A welding robot's wrist is a hollow block, and its last motor is plugged in through the top. This opening needs a lid.

- Land: flat, 70 × 84 mm with 6 mm corners, round an opening of 52 × 66 mm. The block's sides are drafted, so the land narrows from 70 mm at mid-length to 68.2 mm at its ends.
- Four M3 threads, 8 mm deep, at 29 mm and 36 mm from the middle.
- A gasket, 0.8 mm thick when squeezed, lies on the land.
- The block tilts about an axis 52 mm below the land, parallel to the land's 70 mm side. In doing so the lid sweeps past a wall 74 mm from that axis.
- The lid must press the gasket evenly between screws 72 mm apart.
- It is close to the arc: spatter, heat, dust and splashes.
- 400 a year, and it comes off whenever the motor is serviced.

The limit is the wall that the lid sweeps past. Its far edge is 42 mm from the middle, so its top may lie at most 60.9 mm from the tilting axis before it touches. Land and gasket take 52.8 mm of that.

A flat plate 3 mm thick puts the edge at 69.8 mm radius and keeps 4 mm clear. It is stiff enough to press a soft gasket between the screws; a cast lid with a rim would use up the clearance for nothing.

I choose 5052 aluminium, laser-cut. It needs no bends and no machining. The outline is a plain rectangle, 70 × 84 mm with 6 mm corners. It follows the land but for the draft: near the corners its long edges stand out by up to 0.9 mm, a lip that can catch only a little spatter. Four 3.4 mm holes lie 6 mm in from the edges and take low-headed screws.

The lid is tumbled so that its edges hold paint, and then painted.

The part in CadQuery (millimetres):

```python
"""Wrist lid. z = 0 is its underside, on the gasket."""

import cadquery as cq

CLEAR = {3: 3.4, 4: 4.5, 5: 5.5, 6: 6.6, 8: 9, 10: 11, 16: 18}
LID_T = 3
WRIST_W = 70
WRIST_D = 84
WRIST_R = 6


def corners(w, h):
    return [(w / 2, h / 2), (-w / 2, h / 2), (-w / 2, -h / 2), (w / 2, -h / 2)]


def lid(w, h, r, t, screws, d):
    return (
        cq.Workplane("XY")
        .rect(w, h)
        .extrude(t)
        .edges("|Z")
        .fillet(r)
        .faces(">Z")
        .workplane(origin=(0, 0, t))
        .pushPoints(screws)
        .hole(CLEAR[d])
    )


result = lid(WRIST_W, WRIST_D, WRIST_R, LID_T, corners(WRIST_W - 12, WRIST_D - 12), 3)
```
